A rover's gear motor is carried on a round mounting plate that stands off from the body's side, with its chain sprocket running in the gap. Three of these parts hold the two plates apart.

- The facing surfaces are parallel and 22 mm apart.
- Both plates are 4 mm thick and have holes for M4 at 34 mm from the motor shaft's axis, 120 degrees apart.
- The motor must come off from its own side while the parts stay on the body's plate.
- The chain's links reach 23 mm from the shaft's axis, so nothing here may be wider than 16 mm.
- The chain pulls the mounting plate sideways with up to 770 N, shared by the three. At the same time the motor's torque, up to 5.4 N m, tries to turn the plate about the shaft's axis.
- Inside the body, with some dust and chain oil.

With four motors to a rover and 200 rovers, 2,400 are needed a year.

Each spacer takes a third of the pull, 257 N sideways. The torque adds 5.4 / (3 x 0.034) = 53 N to each, which on one of them can lie in line with the pull and make 310 N. Clamped flat at both ends, that spacer bends most at its faces, with 310 N x 11 mm = 3.4 N m. A 10 mm round with a 4 mm thread in it has a section modulus of 96 mm³, so the stress is about 36 MPa. That is little for 6061, which is light and quick to turn and tap.

At 10 mm across, it also leaves at least 5 mm to the chain's links. The length is 22 mm between faced ends. All three must match, or the motor would lean and its sprocket would run out of the chain's plane.

Both ends are tapped M4, 10 mm deep. One screw holds the spacer to the body's plate and the other holds the motor's plate, so the motor comes off without disturbing the spacer. The ends have 0.5 mm chamfers, which keep burrs off the clamping faces.

The model, in CadQuery:

```python
"""Drive spacer."""

import cadquery as cq

SHEET = 2
M4_PILOT = 3.3
LEAD_IN = 0.5
TUB_HALF = 135
DRIVE_T = 4
MOTOR_OUT = 103
DRIVE_OUT = TUB_HALF - SHEET - DRIVE_T
MOUNT_T = 4
SPACER_D = 10
SPACER_L = DRIVE_OUT - MOTOR_OUT - MOUNT_T
POST_THREAD_L, POST_PILOT_L = 10, 13.5
length = SPACER_L

post = cq.Workplane("XY").circle(SPACER_D / 2).extrude(length)
post = post.edges("%CIRCLE").chamfer(LEAD_IN)
for end in (">Z", "<Z"):
    post = post.faces(end).workplane().hole(M4_PILOT, POST_PILOT_L)
    post = post.faces(end).workplane().hole(4, POST_THREAD_L)

result = post
```
